- Carries the torque from a sealed gearbox to a track sprocket under water: 160 N m peak, 75 r/min.
- Datum: the face on which the sprocket's web sits; distances inward.
- Sprocket: 9 mm web, 40 mm pilot hole, six M8 on an 80 circle; room inside it 104 mm in diameter.
- The fixed nose of the housing ends at 12.
- Seals for a 35 mm shaft at 12 to 19 and 25.5 to 31.5. Silt reaches the outer one.
- Two 6205 bearings (bore 25) at 34 to 49 and 59 to 74, with a spacer between; the shaft must hold this stack endways.
- Gearbox bore 25 with an 8 mm keyway, from 77 to 121.
- Belt load up to 3.6 kN across the shaft, at 50; in turns also 1.2 kN along it, 90 from its axis.
- 60 needed yearly.

Silt under a seal lip wears a groove in soft steel, so the shaft is of 420 stainless, which can be hardened. The 35 mm land is induction hardened to 52 HRC and ground with the bearing seat. A short cone before it eases the lips on.

The belt's load falls between the bearings, but it enters through the flange, so at the cone's shoulder it bends the 25 mm shaft with 3.6 kN × 16 mm = 58 N m. A turn adds 1.2 kN × 90 mm = 108 N m; in one plane they make 166 N m, or 108 MPa; a jam twists the circlip groove by 16 × 160 N m / (π × 23.9³) = 60 MPa. Circlip and cone's shoulder hold the bearings. The bending is greatest at the corner between seat and shoulder, and reverses with each half turn; a sharp corner would raise the stress there threefold or more, and the shaft could crack. So this corner has a radius of 0.8 mm, which holds the rise to about 2.1 times, and which the bearing's 1 mm chamfer clears. A 40 mm keyseat, 4 mm deep, drives from the gearbox.

The flange is turned in one piece with the shaft, 100 mm across and 10 mm thick. That leaves 2 mm to the fixed nose and 2 mm all round inside the sprocket. Six M8 threads go through it, and a 39.94 mm pilot, 8 mm long, centres the sprocket.

The model, in CadQuery:

```python
"""Output shaft. z runs outward along its axis; the brief's datum face is at z = 355, so a distance d inward from it is z = 355 - d."""

import cadquery as cq

SLIP = 0.06  # a spigot is this much under its bore
SEAT = 0.01  # a shaft is this much over a bearing's bore, k5
B6205 = (25, 52, 15)
OUTPUT_BEARINGS = (281, 306)
OUTPUT_SEAL = (35, 52, 6)
OUTPUT_SEAL_AT = 323.5
OUTPUT_START, OUTPUT_KEY, OUTPUT_KEY_AT = 235, (8, 7, 40, 4), 257
HUB_AT, HUB_D, HUB_THICK, HUB_PILOT, HUB_BOLTS = 345, 100, 10, 40, (6, 80)


def keyseat(key, d, z):
    """The cutter of a DIN 6885 keyseat at z in a shaft d, on its +x side."""
    floor = cq.Plane(origin=(d / 2 - key[3], 0, z), xDir=(0, 0, 1), normal=(1, 0, 0))
    return cq.Workplane(floor).slot2D(key[2], key[0]).extrude(key[1])


BORE_CLIP_AT = OUTPUT_BEARINGS[1] + B6205[2]
SEAL_LEAD = [(OUTPUT_SEAL[0] / 2 - 1.5, BORE_CLIP_AT), (OUTPUT_SEAL[0] / 2, OUTPUT_SEAL_AT - 0.5)]  # the cone that eases the lips on

r, land, face, clip = (B6205[0] + SEAT) / 2, OUTPUT_SEAL[0] / 2, HUB_AT + HUB_THICK, OUTPUT_BEARINGS[0]
pilot = (HUB_PILOT - SLIP) / 2

shaft = (
    cq.Workplane("XZ")
    .moveTo(0, OUTPUT_START)
    .lineTo(r - 1, OUTPUT_START)
    .lineTo(r, OUTPUT_START + 1)
    # DIN 471 groove
    .lineTo(r, clip - 1.3)
    .lineTo(11.95, clip - 1.3)
    .lineTo(11.95, clip)
    .lineTo(r, clip)
    # the radius against cracks clears the bearing's chamfer
    .lineTo(r, BORE_CLIP_AT - 0.8)
    .tangentArcPoint((r + 0.8, BORE_CLIP_AT), relative=False)
    .lineTo(*SEAL_LEAD[0])
    .lineTo(*SEAL_LEAD[1])
    .lineTo(land, HUB_AT - 1)
    .lineTo(land + 1, HUB_AT)
    .lineTo(HUB_D / 2 - 0.5, HUB_AT)
    .lineTo(HUB_D / 2, HUB_AT + 0.5)
    .lineTo(HUB_D / 2, face - 0.5)
    .lineTo(HUB_D / 2 - 0.5, face)
    .lineTo(pilot, face)
    .lineTo(pilot, face + 7)
    .lineTo(pilot - 1, face + 8)
    .lineTo(0, face + 8)
    .close()
    .revolve(360, (0, 0), (0, 1))
)
shaft = shaft.cut(keyseat(OUTPUT_KEY, B6205[0], OUTPUT_KEY_AT))

bolts = (
    cq.Workplane("XY", origin=(0, 0, face))
    .polarArray(HUB_BOLTS[1] / 2, 0, 360, HUB_BOLTS[0])
    .circle(8 / 2)
    .extrude(-HUB_THICK)
)

result = shaft.cut(bolts)
```
